- Gathers the field round a breaker's heater strip and pulls in a hinged armature at 5 to 10 times 63 A, that is 315 to 630 A in a single turn.
- It also carries the armature's 2.4 mm pin. The pin's axis is the datum.
- The armature's ears are 20.9 mm apart inside. Its plate is 19 mm wide and hangs to 36 mm below the axis, with its inner face 3.8 mm ahead of it at rest. It turns 8° inward and stops on this part.
- The heater is 12 mm wide, with its rear face 5.8 mm behind the axis. Rivets of 2.5 mm, 24.5 and 31.5 mm below the axis, join the two over 0.5 mm washers, which limit stray current.
- Live copper stands 10.3 mm behind the axis. The heater crosses over 6 mm above it.
- Make 60,000 a year, for use beside a heater at about 105 °C.

The field must pass round the heater and cross to the armature, so the yoke is a U whose two front edges are the pole faces. Low-carbon DC01 carries flux well and keeps little of it afterwards. A progressive die pierces and folds the 2 mm sheet, which is then zinc plated.

The pole edges slope back by 8°, the armature's own turn, so it lands flat along them. At rest the gap grows from 0.5 mm near the pin to 5.0 mm at the foot. The pull-in current is to be tested.

Above the pin, any pole face would pull the armature the wrong way. The legs therefore end there in a 3.3 mm radius about the axis.

The legs are 15.4 mm apart inside, 1.7 mm clear of the heater on each side. Outside they measure 19.4 mm and leave 0.75 mm to each ear. The back stays 2 mm from the live copper. The pin turns in 2.5 mm holes.

The model, in build123d:

```python
"""Yoke. About the armature's pin. The legs' receding edges are the pole faces; past the pin they are round, so that they don't pull back."""

from math import radians, tan
from build123d import *

PAD_W = 22.6
HEATER_T = 2
HEATER_X = -56
BIMETAL_Y = (16, 71)
RIVET_YS = (20.5, 27.5)
RIVET_HOLE = 2.6
SHIM_T, YOKE_T, YOKE_Z = 0.5, 2, 8.7  # washers keep the yoke from shunting the heater
YOKE_X = HEATER_X - HEATER_T / 2 - SHIM_T
ARMATURE = Vector(-51.2, 52)
ARMATURE_OFF = 3.8
PULL_IN = 8
YOKE_PATH = [(x - ARMATURE.X, z) for x, z in
             ((-40, -YOKE_Z), (YOKE_X - YOKE_T / 2, -YOKE_Z), (YOKE_X - YOKE_T / 2, YOKE_Z), (-40, YOKE_Z))]
ARMATURE_HOLE = 2.5
CUT = Mode.SUBTRACT
KEEP = Mode.INTERSECT


def to_rear(y):
    """Plan at height y from the pin's axis, (X, Z), facing down, toward -Y."""
    return Plane.XZ.offset(-y)


def strip(path, thickness, radius):
    """Section of a bent strip along its centre line; radius is the inner one."""
    with BuildSketch() as section:
        with BuildLine():
            FilletPolyline(*path, radius=radius + thickness / 2)
        trace(line_width=thickness)
    return section.sketch


def rounded(*corners):
    """Outline through corners (x, y, radius)."""
    with BuildSketch() as outline:
        Polygon(*[corner[:2] for corner in corners], align=None)
        for x, y, radius in corners:
            if radius:
                fillet(outline.vertices().sort_by_distance((x, y, 0))[0], radius)
    return outline.sketch


foot, ear = BIMETAL_Y[0] - ARMATURE.Y, ARMATURE_OFF - 0.5
knee, slope = ARMATURE_OFF * tan(radians(PULL_IN / 2)), tan(radians(PULL_IN))
with BuildPart() as yoke:
    with BuildSketch(to_rear(0)):
        add(strip(YOKE_PATH, YOKE_T, YOKE_T))
    extrude(amount=40, both=True)
    with BuildSketch():
        add(rounded((-12, foot, 0), (ARMATURE_OFF + (foot + knee) * slope, foot, 1),
                    (ear, (ear - ARMATURE_OFF) / slope - knee, 0), (ear, ear, ear), (-12, ear, 0)))
        Circle(ARMATURE_HOLE / 2, mode=CUT)
    extrude(amount=PAD_W, both=True, mode=KEEP)
    with Locations(Plane.YZ.offset(YOKE_X - ARMATURE.X)), Locations([(y - ARMATURE.Y, 0) for y in RIVET_YS]):
        Hole(RIVET_HOLE / 2)

result = yoke.part
```
